Each of a balance's three glass doors is slid open and shut by a knob on its outer face.
- The door is 3 mm glass with a 5.5 mm hole. A plastic M5 x 0.8 screw comes through from inside and stands 10 mm out of the outer face.
- Knob and screw clamp the glass between them. No metal may touch it, and the screw must not run out of thread before the joint is tight.
- Fingers, often gloved, push it sideways along the glass with up to 3 N.
- It may stand out 33 mm at most, so that the side doors' knobs stay inside the balance's marked place on the table.
- It is wiped with the door, with water or 70% ethanol, at 15 to 25 °C.
- Three per balance make 9,000 a year.

With 9,000 a year and a plastic screw to match, the knob is moulded in ABS, thread included, on a core that unscrews. No metal insert is needed, so only plastic meets the glass. How the ABS stands ethanol is to be tested.

The thread is 10.5 mm deep and the screw enters 10 mm. The last 0.5 mm stays empty, so the screw's head pulls the knob onto the glass before its tip can touch bottom.

The knob stands 12 mm high, well within the 33 mm allowed, and 1.5 mm of plastic closes it over the thread. It is 13 mm across at the glass and narrows to about 11 mm at the outer end, which lets it leave the mould. The outer edge is rounded to 1.2 mm.

A solid foot would be 4 mm thick round the thread and could sink. A ring-shaped groove, 5 mm deep, splits it into two walls of 1.1 to 1.5 mm, and both rest on the glass. Above the groove the plastic round the thread is still 3.1 to 3.7 mm thick, so a shallow hollow may show on the outside there.

A knob that is round inside and out would turn with the core that should unscrew from it. Four ribs therefore cross the groove, from its floor to 0.5 mm short of the glass. The fixed part of the mould that forms the groove holds the knob by them until the core is out. They are 0.8 mm thick at the floor and 0.6 mm at the free edge, which lets them leave the mould, and may show faintly on the outside.

The model, in CadQuery:

```python
"""Knob."""

import cadquery as cq

GLASS = 3
KNOB_D = 13
KNOB_H = 12
STUD_L = GLASS + 10  # M5

r = KNOB_D / 2
bore_h = STUD_L - GLASS + 0.5

profile = (
    cq.Sketch()
    .polygon(
        [
            (0, bore_h),
            (2.5, bore_h),
            (2.5, 0),
            (3.8, 0),
            (4, 5),
            (5.1, 5),
            (5.3, 0),
            (r, 0),
            (r - 0.1, 4),
            (r - 0.8, 7),
            (r - 0.9, KNOB_H),
            (0, KNOB_H),
            (0, bore_h),
        ]
    )
    .vertices(cq.selectors.NearestToPointSelector((r - 0.1, 4, 0)))
    .fillet(8)
    .reset()
    .vertices(cq.selectors.NearestToPointSelector((r - 0.8, 7, 0)))
    .fillet(8)
    .reset()
    .vertices(cq.selectors.NearestToPointSelector((r - 0.9, KNOB_H, 0)))
    .fillet(1.2)
    .reset()
)

knob = cq.Workplane("XZ").placeSketch(profile).revolve(360, (0, 0, 0), (0, 1, 0))

# Ribs across the groove: the mould holds the knob by them while the core unscrews
rib = (
    cq.Workplane("YZ", origin=(3.4, 0, 0))
    .polyline([(-0.3, 0.5), (0.3, 0.5), (0.4, 5), (-0.4, 5)])
    .close()
    .extrude(2.3)  # both ends are buried in the walls
)
for i in range(4):
    knob = knob.union(rib.rotate((0, 0, 0), (0, 0, 1), 90 * i))

result = knob
```
